We need the piece that joins a small vacuum cup's soft pad to a machine port, 20,000 a year, at low cost. Datum: the face under the port gasket, up being into the port.

- **Gasket:** 7.0 outside, 0.5 thick, soft 4.7 bore. It must stay on before fitting.
- **Port:** face at +0.5, M5 x 0.8, 6H, 4.5 mm of full thread.
- **Pad:** flat top at −1.0, 7.0 across. Its mouth narrows at 45° from 5.2 to 4.0. A pocket from −2.0 to −3.5 is 5.0 across, tapering 30° a side to 3.6 at its floor. It goes on by hand, its mouth wetted with isopropanol that then dries off, must seal, and carries 0.75 N.

A 2.5 mm ISO 2936 key tightens it from below to 1.1 N m, pad off; the stud then pulls 1,100 N. Air at 5 l/min needs a clear 1.5 mm. Surroundings: dry air, up to 180 °C. Stay within 8 mm across.

Low cost and dry air point to free-cutting brass, turned from bar and nickel plated against tarnish. Stainless would cut slower for no gain here.

The stud is 4.0 mm long, so it stops 1.0 mm before the end of the port's full thread. A 4.8 mm spigot, 0.4 high, grips the gasket's bore and stays below the port face. A relief 4.0 mm across lets the threading insert run out.

Below the 7.0 x 1.0 flange, a 4.3 neck stretches the pad's 4.0 entry by 7.5 percent, which seals. The 5.1 head holds the pad; its 30° cone starts from a 3.7 nose that enters the entry freely.

The socket runs 3.5 mm deep, through head, neck and flange. Its flats then see 1,100 / (6 x 0.61 x 3.4 x 0.42) = 210 MPa, against about 310 at yield. The pilot goes 0.3 mm deeper, for the broach's chips.

CAD program (CadQuery, mm):

```python
"""Adapter, stud up. Z = 0 is the lower face of the head, 3.5 below the datum under the gasket."""

from math import cos, radians, tan
import cadquery as cq

BODY_D = 7.0  # pad, flange and gasket are flush
AIR_D = 1.5  # the stud's bore
THREAD_D = 5.0  # ISO 261 M5 x 0.8, for the robot's vacuum port
THREAD_PITCH = 0.8
STUD_H = 4.0  # short, as on M5 air fittings: 2.4 of full thread bears the tightening at a third of yield
STUD_CHAMFER = 0.54 * THREAD_PITCH  # 45 degrees, down to the minor diameter
RELIEF_H = 1.5 * THREAD_PITCH
RELIEF_FLAT = 1.25 * THREAD_PITCH
RELIEF_D = 4.0  # clears the port's minor diameter
SPIGOT_D = 4.8  # centres the gasket on its seat
SPIGOT_H = 0.4  # stays under the port's face
SPIGOT_CHAMFER = 0.1
FLANGE_H = 1.0
NECK_D = 4.3
NECK_H = 1.0
NECK_R = 0.1  # root blends
HEAD_D = 5.1  # its flat back keeps the pad against 2 N while wet and 5 N when dry
HEAD_H = 1.5
HEAD_R = 0.2
NOSE_D = 3.7  # enters the unstretched collar and centres it
NOSE_ANGLE = 30  # a side: the cone spreads the collar
KEY_AF = 2.5  # ISO 2936 hexagon key
KEY_PLAY = 0.04
SOCKET_DEPTH = 3.5  # through head, neck and flange: the flats bear 1.1 N m at 0.7 of yield
MOUTH_D = 3.0  # lead-in for broach and key
MOUTH_ANGLE = 90
PILOT_D = 2.55  # leaves the flats nearly whole
PILOT_DEPTH = 3.8  # leaves room for the broach's chips
DRILL_ANGLE = 118
SOCKET_AF = KEY_AF + KEY_PLAY
CONE_Z = (HEAD_D - NOSE_D) / 2 / tan(radians(NOSE_ANGLE))
FLANGE_Z = HEAD_H + NECK_H
SEAT_Z = FLANGE_Z + FLANGE_H
SPIGOT_Z = SEAT_Z + SPIGOT_H
THREAD_Z = SEAT_Z + RELIEF_H
ADAPTER_H = SEAT_Z + STUD_H


def corner_at(r, z):
    """Selects the corner of a half section that lies at the given radius and height."""
    return cq.selectors.NearestToPointSelector((r, z, 0))


# Coned head, neck, flange, spigot, relief and stud
section = (
    cq.Sketch()
    .polygon([
        (0, 0), (NOSE_D / 2, 0), (HEAD_D / 2, CONE_Z), (HEAD_D / 2, HEAD_H),
        (NECK_D / 2, HEAD_H), (NECK_D / 2, FLANGE_Z),
        (BODY_D / 2, FLANGE_Z), (BODY_D / 2, SEAT_Z),
        (SPIGOT_D / 2, SEAT_Z), (SPIGOT_D / 2, SPIGOT_Z - SPIGOT_CHAMFER),
        (SPIGOT_D / 2 - SPIGOT_CHAMFER, SPIGOT_Z),
        (RELIEF_D / 2, SPIGOT_Z), (RELIEF_D / 2, SEAT_Z + RELIEF_FLAT),
        (THREAD_D / 2, THREAD_Z), (THREAD_D / 2, ADAPTER_H - STUD_CHAMFER),
        (THREAD_D / 2 - STUD_CHAMFER, ADAPTER_H), (0, ADAPTER_H), (0, 0),
    ])
    .vertices(corner_at(NOSE_D / 2, 0) + corner_at(HEAD_D / 2, CONE_Z) + corner_at(HEAD_D / 2, HEAD_H))
    .fillet(HEAD_R)
    .reset()
    .vertices(corner_at(NECK_D / 2, HEAD_H) + corner_at(NECK_D / 2, FLANGE_Z))
    .fillet(NECK_R)
    .reset()
)
adapter = cq.Workplane("XZ").placeSketch(section).revolve(360, (0, 0, 0), (0, 1, 0))

# Air bore, and the socket's countersunk pilot with its drill point
adapter = adapter.faces("<Z").workplane(origin=(0, 0, 0)).hole(AIR_D)
adapter = (
    adapter.faces("<Z").workplane(origin=(0, 0, 0))
    .cskHole(PILOT_D, MOUTH_D, MOUTH_ANGLE, depth=PILOT_DEPTH)
)
point_h = PILOT_D / 2 / tan(radians(DRILL_ANGLE / 2))
adapter = adapter.cut(
    cq.Workplane(obj=cq.Solid.makeCone(PILOT_D / 2, 0, point_h, pnt=cq.Vector(0, 0, PILOT_DEPTH)))
)

# Hexagon socket
adapter = adapter.cut(
    cq.Workplane("XY").polygon(6, SOCKET_AF / cos(radians(30))).extrude(SOCKET_DEPTH)
)

result = adapter
```
